- Closes the gap between the fixed end of a metal bellows and the tube round it. Vacuum lies outside the bellows, room air inside.
- Datum: the face towards the bellows.
- Bellows: thin welded foil, 27 mm outside, 17 mm inside, joined at the datum.
- Tube: stainless, 29 mm bore, ending 4 mm behind the datum. A bush begins 1 mm behind the tube's end.
- A 16 mm rod slides through the middle, and the bellows must breathe past it.
- Both joints must be helium-tight. Pressure load is about 30 N.
- Needed: 800 a year.

Thin foil has to be welded to a solid ring without burning through, and that shapes the part. The front is a lip of the bellows' own 27 mm diameter, only 0.8 mm thick. Behind it a groove 1.1 mm wide goes down to 24 mm, so little heat drains from the lip into the ring.

The rear collar is 28.96 mm across and 2.1 mm long. It centres itself in the tube's 29 mm bore and ends level with the tube, where the second weld is easy to reach.

The 17 mm bore continues that of the bellows and leaves 0.5 mm round the rod for air. It is turned from 316L, which welds well to both neighbours and needs no coating in vacuum.

CAD program (FreeCAD, mm):

```python
"""Bellows ring."""

import FreeCAD as App
import Part
from FreeCAD import Vector

PLAY = 0.04
PASS_D = 29
BELLOWS_D = 27
BELLOWS_ID = 17
END_RING_L = 4
LIP_T = 0.8
LIP_NECK_D = 24
LIP_GROOVE = 1.1

groove_top = LIP_T + LIP_GROOVE

lip = Part.makeCylinder(BELLOWS_D / 2, LIP_T)
neck = Part.makeCylinder(LIP_NECK_D / 2, LIP_GROOVE, Vector(0, 0, LIP_T))  # leaves the weld lip
body = Part.makeCylinder((PASS_D - PLAY) / 2, END_RING_L - groove_top, Vector(0, 0, groove_top))
bore = Part.makeCylinder(BELLOWS_ID / 2, END_RING_L + 2, Vector(0, 0, -1))

ring = lip.multiFuse([neck, body]).cut(bore).removeSplitter()

result = ring
Part.show(result)
```
